Along the upper edge of a submersible's back, a gap on each side of the centre strip has to be filled with something that floats at 600 bar and continues the hull's skin. Taking x from the aft seam, y from the centreline and z from the top of the frame rail, the gap runs from x 0 to 180 and from the strip's edge at y 112 out to the hull's side at y 176, where the skin stands upright for 34 and then follows a radius of 176 about the centreline. The rail below is centred at y 140 and has M8 threads at x 40 and 140; the starboard gap mirrors the port one, and four pieces are needed a year.

The two threads lie evenly about the middle of the gap, at 50 each way. A piece with square ends and no other features can therefore be turned end for end and serve on the other side, so one shape covers both.

It is milled from epoxy syntactic foam, which keeps its lift at 600 bar, and painted. It measures 178 × 62 and stands 168 high at its inner face, with 1 of room at each end and 2 beside the centre strip.

Above the rail the skin leans 53° from level. The bolt heads lie in scallops open to the outside, 129 above the rail, so no thin lip of foam is left beside them. Holes of 13 round the M8 bolts give the foam room to shrink.

The model, in CadQuery:

```python
"""Short shoulder, drawn to port. x runs from its aft face, 1 ahead of the aft seam, y from the centreline, and z from 160 below the top of the rail."""

import math
import cadquery as cq

CROWN_Z = 370
CREASE_Y, CREASE_Z = 176, 160  # the hull's side, and the top of the rail
STRIP_Y = 113  # seam between the centre strip and the shoulders
SEAM = 1  # every block ends so far short of its seam
TAIL_X = 900
NOSE_X = 2865
TOP_SEAMS = (TAIL_X, 1490, 2200, NOSE_X)
SHOULDER_SEAM = 1670
RAIL_Y = (130, 150)
RAIL_MID = sum(RAIL_Y) / 2
BOLT_WELL, BOLT_HOLE = 24, 13  # the foam bolts have room for the blocks to shrink 0.7% at depth
TOP_BOLTS = (640, 840, 1060, 1300, 1530, 1630, 1765, 2105, 2285, 2620)


def within(places, start, end):
    return [x for x in places if start < x < end]


def skin_z(y):
    """Height of the back, half a circle on two upright sides."""
    return CROWN_Z - CREASE_Y + math.sqrt(CREASE_Y**2 - y**2)


def back_blank(start, end, inner):
    middle = (inner + CREASE_Y) / 2
    return (
        cq.Workplane("YZ")
        .moveTo(inner, CREASE_Z)
        .lineTo(CREASE_Y, CREASE_Z)
        .lineTo(CREASE_Y, skin_z(CREASE_Y))
        .threePointArc((middle, skin_z(middle)), (inner, skin_z(inner)))
        .close()
        .extrude(end - start - 2 * SEAM)
    )


def shoulder(start, end):
    """Drawn to port; turned end for end it serves to starboard."""
    feet = [(x - start - SEAM, RAIL_MID) for x in within(TOP_BOLTS, start, end)]
    # Each head lies down a well; on a steep skin in a scallop, which leaves no feather edge.
    grip = round(skin_z(RAIL_MID + 0.35 * BOLT_WELL) - CREASE_Z)
    rail_top = cq.Workplane("XY", origin=(0, 0, CREASE_Z))
    wells = rail_top.workplane(offset=grip).pushPoints(feet).circle(BOLT_WELL / 2).extrude(CROWN_Z - CREASE_Z)
    holes = rail_top.pushPoints(feet).circle(BOLT_HOLE / 2).extrude(grip + 1)
    return back_blank(start, end, STRIP_Y + SEAM).cut(wells).cut(holes)


result = shoulder(TOP_SEAMS[1], SHOULDER_SEAM)
```
